- Holds a driving camera in the sloping nose of a tracked robot.
- Camera: a plain cylinder, 20 mm in diameter, with no thread or flange. It reaches 16 mm behind the panel's outer face and 33 mm in front.
- Panel: 3 mm aluminium sheet with a 21 mm hole for the camera; its inside can be reached during assembly.
- The camera must be adjustable along and about its axis, then stay put.
- Nearest neighbours: the head of an M3 screw, whose edge is 27.5 mm from the camera's axis, and a push button, whose edge is 33 mm from it. Below the camera the panel is flat for 24.8 mm from the axis, then bends away.
- Loads: knocks from rubble and steady vibration.
- Outdoors, in rain and mud.
- 20 a year.

A smooth camera body offers nothing to bolt to, so it is gripped from the side. The flange is a 50 mm disc, 5 mm thick, with a 29 mm collar that brings the 20.1 mm bore to a length of 14 mm. That leaves 19 mm of the camera in front.

One M4 set screw in the 4.45 mm collar wall clamps the body. Loosened, it lets the camera slide and turn to level the picture. A bore of 20.0 mm, like the camera, would leave no play to slide in, so it is 20.1 mm, measured after anodising.

Three M3 threads on a 38 mm circle take screws from inside the panel, so no heads stand outside to catch or be undone. The 5 mm disc gives them 5 mm of thread. Its 25 mm radius stays 2.5 mm clear of the screw head at 27.5 mm, and its chamfered face, 24.5 mm in radius, just keeps to the panel's flat. It covers the panel's hole widely, which leaves a broad face for sealant.

The set screw presses the camera against the far side of the bore, so the play leaves a slit of up to 0.1 mm on the screw's side, through which rain would creep into the nose. Once the picture is level, a bead of non-setting sealant therefore goes round the camera at the collar's mouth, into the bore's chamfer. Thread locker on all four screws closes their threads and holds them against vibration. Turning or sliding the camera later breaks the bead and the set screw's locker, so both are then renewed.

The piece is round, so it is turned from 6061 in two chuckings and tapped in a jig. Anodising protects it outdoors.

CAD program (FreeCAD, mm):

```python
"""Camera flange."""

import math
import FreeCAD as App
import Part
from FreeCAD import Vector

EDGE = 0.5  # lead-in chamfer of turned pieces
UP = Vector(0, 0, 1)


def polar(r, degrees):
    return r * math.cos(math.radians(degrees)), r * math.sin(math.radians(degrees))


def circle_of(d, count, first=0):
    return [polar(d / 2, first + 360 * k / count) for k in range(count)]


def tapped(at, along, screw, depth):
    """A hole from its mouth, as wide as the thread's size."""
    return Part.makeCylinder(screw / 2, depth, at, along)


NOSE_CAMERA_D = 20
CAMERA_PLAY = 0.1  # after anodising; the camera slides and turns in it, and is then sealed at the collar's mouth
FLANGE_CIRCLE = 38
FLANGE_D, FLANGE_T = 50, 5
COLLAR_D, LENGTH = 29, 14
CAMERA_FLANGE_HOLES = [tapped(Vector(x, y, 0), UP, 3, 5) for x, y in circle_of(FLANGE_CIRCLE, 3)]
CAMERA_FLANGE_HOLES.append(tapped(Vector(0, 14.5, 9.5), Vector(0, -1, 0), 4, 6))


def revolved(points):
    """A half section (radius, z) revolved about z."""
    corners = [Vector(r, 0, z) for r, z in points]
    half = Part.Face(Part.makePolygon(corners + corners[:1]))
    return half.revolve(Vector(0, 0, 0), UP, 360)


flange_r = FLANGE_D / 2
collar_r = COLLAR_D / 2
bore_r = (NOSE_CAMERA_D + CAMERA_PLAY) / 2

# (radius, z) along the outside and back along the bore, with the outer corners chamfered
flange = revolved([
    (flange_r - EDGE, 0),
    (flange_r, EDGE),
    (flange_r, FLANGE_T - EDGE),
    (flange_r - EDGE, FLANGE_T),
    (collar_r, FLANGE_T),
    (collar_r, LENGTH - EDGE),
    (collar_r - EDGE, LENGTH),
    (bore_r + EDGE, LENGTH),
    (bore_r, LENGTH - EDGE),
    (bore_r, EDGE),
    (bore_r + EDGE, 0),
])

result = flange.cut(CAMERA_FLANGE_HOLES)
Part.show(result)
```
